This gear passes a track motor's torque to the front wheel of a pool cleaner. It runs in open pool water with sand, without grease.

- Wheel: acetal, 44 internal teeth, module 2.5, 20° pressure angle, profile shift 0.3, axis 40 mm from the motor shaft. The tooth spaces narrow outward by 0.8° a side.
- The wheel's teeth start at plane 0 and end at its web, 19 mm further out.
- Shaft: 10 mm in diameter, with a flat that leaves 8.5 mm. The flat runs from plane 0 to the shaft's end at 11 mm, where there is an M4 thread.
- The retaining screw's head is 3.1 mm high and must clear the web.
- 110 rpm in both directions, 1.5 N m rated, 2.6 N m peak.
- 60,000 a year.

An axis distance of 40 mm leaves 44 − 2 × 40/2.5 = 12 teeth. Twelve would be undercut at 20°; the profile shift of 0.3 prevents that.

At peak the teeth carry 2.6 / 0.015 = 173 N. Over 14 mm of width, with a form factor of 0.3, that is 173 / (14 × 2.5 × 0.3) = 16 MPa. Acetal takes this, and runs wet without grease. Against the wheel, which is acetal too, it wears faster than against another plastic, so the endurance test must also show the wear in sandy water. The screw's head then ends at 17.1 mm, clear of the web.

The gear is injection moulded. Its teeth taper by 0.8° a side, as the wheel's spaces do, so they touch over the full width. A ring-shaped recess 11 mm deep leaves hub and rim about 2.6 mm thick, and keeps the teeth from sinking. The 3 mm web beyond it takes the screw.

The tightest point is the flat: 3 × 2,600 / (11 × 3.6²) = 55 MPa at peak, to be proven in an endurance test. This holds only if the flat bears over all 11 mm, so bore and flat run without draft, at 10.05 mm and 8.55 mm over the full 11 mm, 0.025 mm off the shaft. With a draft of 0.6° a side they would stand 0.14 mm off it at plane 0, and the end at 11 mm would be pressed harder. In the mould, a sleeve round the straight core pushes the hub off it.

The part in FreeCAD (millimetres):

```python
"""Drive pinion."""

import math
import FreeCAD as App
import Part
from FreeCAD import Vector

SLIGHT = 0.7  # the teeth's draft is 0.1 more
CLEAR = 4.6
MODULE, SHIFT, BACKLASH = 2.5, 0.3, 0.45
PINION_TEETH = 12
GEAR_WIDTH = 14
HEXAGON_LONG = 11


def tan(degrees):
    return math.tan(math.radians(degrees))


def polar(r, degrees):
    return Vector(r * math.cos(math.radians(degrees)), r * math.sin(math.radians(degrees)), 0)


def turned(profile):
    """A profile of (radius, height) revolved about the Z axis."""
    points = [Vector(r, 0, z) for r, z in profile]
    face = Part.Face(Part.makePolygon(points + points[:1]))
    return face.revolve(Vector(0, 0, 0), Vector(0, 0, 1), 360)


def hole(d, start, end):
    return Part.makeCylinder(d / 2, end - start, Vector(0, 0, start))


def teeth(module, count, shift, thin, tip, root):
    """Involute outline, 20 degrees, with a tooth on +x; thin is taken off each tooth's thickness."""
    pitch, pressure = module * count / 2, math.radians(20)
    base = pitch * math.cos(pressure)

    def half(r):
        a = math.acos(min(base / r, 1))
        thickness = module * (math.pi / 2 + 2 * shift * math.tan(pressure)) - thin
        return math.degrees(thickness / (2 * pitch) + math.tan(pressure) - pressure - math.tan(a) + a)

    low = max(base, root + 0.3)
    radii = [low + (tip - low) * t for t in (0, 0.1, 0.3, 0.62, 1)]
    edges = []
    for k in range(count):
        at, step = 360 * k / count, 360 / count
        for way, run in ((-1, [root, *radii]), (1, [*reversed(radii), root])):
            flank = Part.BSplineCurve()
            flank.interpolate([polar(r, at + way * half(r)) for r in run])
            edges.append(flank.toShape())
            if way < 0:
                line = Part.LineSegment(polar(tip, at - half(tip)), polar(tip, at + half(tip)))
            else:
                line = Part.LineSegment(polar(root, at + half(root)), polar(root, at + step - half(root)))
            edges.append(line.toShape())
    return Part.Wire(edges)


def gear(module, count, shift, thin, tip, root, start, end):
    """A toothed body that narrows from start to end by the draft."""
    lean = abs(end - start) * tan(SLIGHT + 0.1)
    first = teeth(module, count, shift, thin, tip, root)
    last = teeth(module, count, shift, thin + 2 * lean, tip - lean, root - lean)
    first.translate(Vector(0, 0, start))
    last.translate(Vector(0, 0, end))
    return Part.makeLoft([first, last], True, True)


def flatted(d, flat, start, end):
    """A round seat with one flat, toward +x."""
    block = Part.makeBox(2 * d, 2 * d, end - start, Vector(flat - 2.5 * d, -d, start))
    return hole(d, start, end).common(block)


def pinion_teeth():
    pitch = MODULE * PINION_TEETH / 2
    return gear(MODULE, PINION_TEETH, SHIFT, BACKLASH / 2, pitch + MODULE * (0.95 + SHIFT), pitch - MODULE * (1.15 - SHIFT), 0, GEAR_WIDTH)


pinion = pinion_teeth()
# the shaft's seat has no draft, so that the flat bears over its full length
pinion = pinion.cut(flatted(10.05, 8.55, -1, HEXAGON_LONG))
pinion = pinion.cut(hole(CLEAR, 0, GEAR_WIDTH + 1))
pinion = pinion.cut(turned([(7.6, -0.5), (10.3, -0.5), (10.1, HEXAGON_LONG), (7.8, HEXAGON_LONG)]))

result = pinion
Part.show(result)
```
